A rover's rear box rolls freely against its front body on this shaft, in flooded sea water, up to 30 degrees each way. From the box wall's outer face, which has a 50.2 mm hole through its 10 mm and takes eight M4 screws on a 69 mm circle, two flanged bushes of 35 mm bore lie at 20 to 36 mm and 76 to 92 mm; beyond them an M32 × 1.5 nut, 13 mm long, is locked by a radial screw with a 3.5 mm point, 4.5 mm from its far end, in any of five equally spaced holes. The sleeve round the bushes starts at 22 mm and has four arc slots, 6.3 mm wide on a 25.5 mm radius, for 6 mm stop pins carried by the shaft; with box and body level, the middle of each slot lies midway between two of the eight screws. It must bear 80 N m of bending and 72 N m at the stops, pass a 25.4 mm cable plug, and is made twice a year.

The plug sets the bore, 26 mm, and the bushes set the outside, 34.75 mm with running play. That leaves a wall of 4.4 mm. Its section modulus is 2,830 mm³, so 80 N m gives 28 MPa. Titanium carries this easily and needs no coating in the sea. The shaft is turned from bar.

A 78 mm flange bolts to the wall and a 50 mm spigot centres it. The boss ahead of the flange is 60 mm across, so that four stop pins can be pressed 9 mm deep into its face. At the stops each takes 72 / 0.0255 / 4 = 706 N if they share evenly.

A shoulder at the journal's end stops the nut, so tightening cannot squeeze the bushes; 0.4 mm of end play remains. Six slots, 3.7 mm wide, in the threaded end meet the nut's five holes every 12 degrees. Easing the nut back to the next match costs at most 0.05 mm.

The part in OpenSCAD (millimetres):

```openscad
// Roll shaft. z runs along the axis from the box towards the front body; the box wall's outer face is at z = -80.

$fn = 192;
eps = 0.2;

PIN_SEAT = 9;  // how deep and how tight a dowel sits
PIN_PRESS = 0.03;
PLATE = 10;
TUB_X0 = -200;
BOX_X1 = -280;
ROLL_D = 60;
ROLL_FLANGE_D = 78;
ROLL_FLANGE_T = 6;
ROLL_PCD = 69;
ROLL_SCREWS = 8;
ROLL_GAP = TUB_X0 - BOX_X1;
SLEEVE_L = 58;
ROLL_PILOT = 50;
ROLL_SHAFT_D = 35;
ROLL_BORE = 26;  // the bore passes the rear axle's plug, with its locking sleeve unclipped
ROLL_THREAD = 32;
BUSH_FLANGE_T = 2;
ROLL_PLAY = 0.25;
ROLL_END_PLAY = 0.4;
ROLL_NUT_S = PLATE + BUSH_FLANGE_T + ROLL_END_PLAY;
ROLL_NUT_T = 13;
LOCK_SLOTS = 6;
LOCK_SLOT_W = 3.7;
LOCK_SLOT_DEPTH = 7;
STOP_PINS = 4;
STOP_PIN_D = 6;
STOP_R = 25.5;
CLEARANCE = 4.5;  // M4
EDGE = 0.3;

BOSS_S = -SLEEVE_L - BUSH_FLANGE_T;
ROLL_END = ROLL_NUT_S + ROLL_NUT_T;

// (diameter, z) corners; a third number is a corner's chamfer.
ROLL_SHAFT = [
    [ROLL_PILOT - 8, -ROLL_GAP - PLATE, 1],
    [ROLL_PILOT, -ROLL_GAP - PLATE, 0.5],
    [ROLL_PILOT, -ROLL_GAP],
    [ROLL_FLANGE_D, -ROLL_GAP, EDGE],
    [ROLL_FLANGE_D, ROLL_FLANGE_T - ROLL_GAP, EDGE],
    [ROLL_D, ROLL_FLANGE_T - ROLL_GAP],
    [ROLL_D, BOSS_S, EDGE],
    [ROLL_SHAFT_D - ROLL_PLAY, BOSS_S],
    [ROLL_SHAFT_D - ROLL_PLAY, ROLL_NUT_S, 0.5],
    [ROLL_THREAD - 2.2, ROLL_NUT_S],
    [ROLL_THREAD - 2.2, ROLL_NUT_S + 3],
    [ROLL_THREAD, ROLL_NUT_S + 3],
    [ROLL_THREAD, ROLL_END, 0.9],
    [ROLL_BORE, ROLL_END, 1],
    [ROLL_BORE, BOSS_S - 8, 1],
    [ROLL_PILOT - 8, BOSS_S - 8],
];

function spot(p) = [p[0] / 2, p[1]];
function towards(a, b) = (b - a) / norm(b - a);

// Half section of a turned piece.
module section(points) {
    n = len(points);
    polygon([
        for (k = [0 : n - 1])
            let (
                p = points[k],
                here = spot(p),
                back = towards(here, spot(points[(k + n - 1) % n])),
                on = towards(here, spot(points[(k + 1) % n]))
            )
            each len(p) > 2 ? [here + back * p[2], here + on * p[2]] : [here]
    ]);
}

module on_circle(pcd, count, z = 0, start = 0) {
    for (k = [0 : count - 1])
        rotate([0, 0, start + 360 * k / count])
            translate([pcd / 2, 0, z])
                children();
}

// A drilled hole along +z; depth is that of its full diameter.
module bore(d, depth) {
    r = d / 2;
    rotate_extrude()
        polygon([[0, -eps], [r, -eps], [r, depth], [0, depth + r / tan(59)]]);
}

module lock_slots() {
    for (k = [0 : LOCK_SLOTS - 1])
        rotate([0, 0, 360 * k / LOCK_SLOTS])
            translate([0, -LOCK_SLOT_W / 2, ROLL_END - LOCK_SLOT_DEPTH])
                cube([ROLL_THREAD, LOCK_SLOT_W, LOCK_SLOT_DEPTH + eps]);
}

difference() {
    rotate_extrude() section(ROLL_SHAFT);
    lock_slots();
    on_circle(ROLL_PCD, ROLL_SCREWS, -ROLL_GAP, 180 / ROLL_SCREWS)
        bore(CLEARANCE, ROLL_FLANGE_T + 0.5);
    on_circle(2 * STOP_R, STOP_PINS, BOSS_S)
        rotate([180, 0, 0])
            bore(STOP_PIN_D - PIN_PRESS, PIN_SEAT + 0.5);
}
```
